- Guides the needle of a glue gun where it enters the air cylinder, and keeps the air in.
- Datum: the bush's front end, which faces a seal cartridge that stops it from moving forward.
- Cylinder: 13 mm bore to z 3.2, then 12 mm to a floor at z 11.3. Through the floor a 6.5 mm hole leads to the piston.
- A 2 mm vent leaves the 13 mm room at z 2. Oil or air that leaks along the needle must reach it.
- Needle: 3.96 mm, hardened, 3 mm stroke.
- Needle seal: bought U-cup, 4 x 8 x 3 mm, open toward the piston.
- Air: 6.9 bar behind.
- For a seal change the bush must come out by hand, pushed through the 6.5 mm hole.
- Yearly need: 400.

Air pushes the bush forward with only about 70 N (100 mm² x 0.69 MPa), and the cartridge stands in its way. It therefore needs no press fit. At 11.96 mm it slips into the 12 mm bore, and a drift from the piston's side pushes it out. An O-ring in a groove at mid-length seals the outside.

Phosphor bronze guides the hardened needle over 7.7 mm, with 0.04 mm of clearance. The U-cup sits behind that in an 8 mm pocket, 3.3 mm deep, so 0.3 mm stays free and the seal is not crushed against the floor. A 2 mm cross hole at z 2 takes whatever creeps along the needle out to the vented room.

Outside, bore and pocket are turned in one chucking, since the seal only lasts if all three run true. At 11 mm long it leaves 0.3 mm to the floor. The cross hole is drilled in a jig.

The part in CadQuery (millimetres):

```python
"""Guide bush."""

import cadquery as cq

GROOVE_W = 2
GROOVE_DEPTH = 1.2
SLIP = 0.04  # off the shaft in a sliding fit
END_PLAY = 0.3  # behind what is trapped in a bore, so that the joint faces close first
EDGE = 0.4
BUSH_D = 12
BUSH_L = 11
BUSH_GROOVE = 5.5
ROD_SEAL_D = 8
ROD_SEAL_L = 3
WEEP_D = 2
WEEP_AT = 2
NEEDLE_D = 4


def groove(z, root_d, width=GROOVE_W):
    """A groove round a turned piece."""
    return (
        cq.Workplane("XY", origin=(0, 0, z - width / 2))
        .circle(BUSH_D)
        .circle(root_d / 2)
        .extrude(width)
    )


def shaft_r(d):
    return (d - SLIP) / 2


def ring_root(bore):
    """The groove's root diameter for an O-ring that seals in that bore."""
    return bore - 2 * GROOVE_DEPTH


ROD_SEAL_POCKET = ROD_SEAL_L + END_PLAY

weep = (
    cq.Workplane("YZ", origin=(0, 0, WEEP_AT))
    .circle(WEEP_D / 2)
    .extrude(BUSH_D / 2, both=True)
)

result = (
    cq.Workplane("XY")
    .circle(shaft_r(BUSH_D))
    .extrude(BUSH_L)
    .faces("<Z or >Z")
    .edges()
    .chamfer(0.3)
    .cut(groove(BUSH_GROOVE, ring_root(BUSH_D)))
    .faces(">Z")
    .workplane(origin=(0, 0, BUSH_L))
    .cboreHole(NEEDLE_D, ROD_SEAL_D, ROD_SEAL_POCKET)
    .faces(">Z")
    .edges(cq.selectors.RadiusNthSelector(0))
    .chamfer(EDGE)
    .cut(weep)
)
```
